Needed: the link between a ball nut and the lift carriage of a small robot, 200 a year. Datum: screw axis, z = 0 on the upper face of the nut's flange, y toward the rear.

- Nut: body 28 diameter, rising 37 above its flange; four M5 screws come up through the flange on a 38 circle, at 45° to the axes.
- Carriage: a flat seat at y = −34.5; a shim, 0.5 thick in the middle of its range, trues the part and brings its face to y = −34. Four M5 screws pass through it toward the rear at x = ±12, z = 7 and 23.
- Room: the carriage's inner walls at x = ±23, the frame at y = 26.
- Load: 680 N up or down along the screw, at the end stops.
- The screw must not be forced sideways.

The load runs 34 mm beside its seat, so the part has to be a stiff block. I mill it from 6061: bore, flange face and outline from one side, so that the bore stands square to the flange, then face the other side. The front threads follow in a jig.

It is 43 wide, 55 deep and 30 high, which leaves 1.5 mm to the carriage on each side and 5 mm to the frame. From the 28 mm bore to the outside the walls are at least 7 mm; between the bore and the threads for the nut's flange 2.5 mm remain.

680 N x 34 mm is 23 N m. Tipping about the lower edge, it puts about 460 N on each upper M5, far below its tightening force, so the joint stays closed.

The front threads are 13 deep. With their drill points they stop about 2 mm short of the vertical threads for the nut's flange.

The part in CadQuery (millimetres):

```python
"""Nut housing."""

import math
import cadquery as cq

EDGE = 0.5
PITCH = {2.5: 0.45, 3: 0.5, 4: 0.7, 5: 0.8, 8: 1.25}
POINT = 140            # drill point
CARRIAGE_T = 10
HAT_Y = -46
SCREW_Y = -2
NUT_D = 28
NUT_CIRCLE = 38
NUT_BLOCK = (21.5, 21, 30)


def tapped(d, depth):
    """Blind tapped hole, from its mouth at the origin up along z."""
    r = round(d - PITCH[d], 1) / 2
    end = depth + 3 * PITCH[d]
    point = r / math.tan(math.radians(POINT / 2))
    return (
        cq.Workplane("XZ")
        .polyline([(0, 0), (d / 2, 0), (d / 2, depth), (r, depth), (r, end), (0, end + point)])
        .close()
        .revolve(360, (0, 0), (0, 1))
        .val()
    )


back = HAT_Y + CARRIAGE_T - SCREW_Y
t = NUT_BLOCK[2]
hole = tapped(5, 13)

NUT_HOLES = (
    cq.Workplane("XY")
    .polarArray(NUT_CIRCLE / 2, 45, 360, 4)
    .eachpoint(lambda loc: hole.moved(loc), useLocalCoordinates=True)
)
NUT_BLOCK_HOLES = (
    cq.Workplane("ZX", origin=(0, back, t / 2))
    .rarray(16, 24, 2, 2)
    .eachpoint(lambda loc: hole.moved(loc), useLocalCoordinates=True)
)

result = (
    cq.Workplane("XY")
    .moveTo(0, (back + NUT_BLOCK[1]) / 2)
    .rect(2 * NUT_BLOCK[0], NUT_BLOCK[1] - back)
    .extrude(t)
    .edges("|Z")
    .fillet(2)
    .faces("<Z")
    .workplane(origin=(0, 0, 0))
    .hole(NUT_D)
    .faces("<Z")
    .edges(cq.selectors.RadiusNthSelector(-1))
    .chamfer(EDGE)
    .cut(NUT_HOLES)
    .cut(NUT_BLOCK_HOLES)
)
```
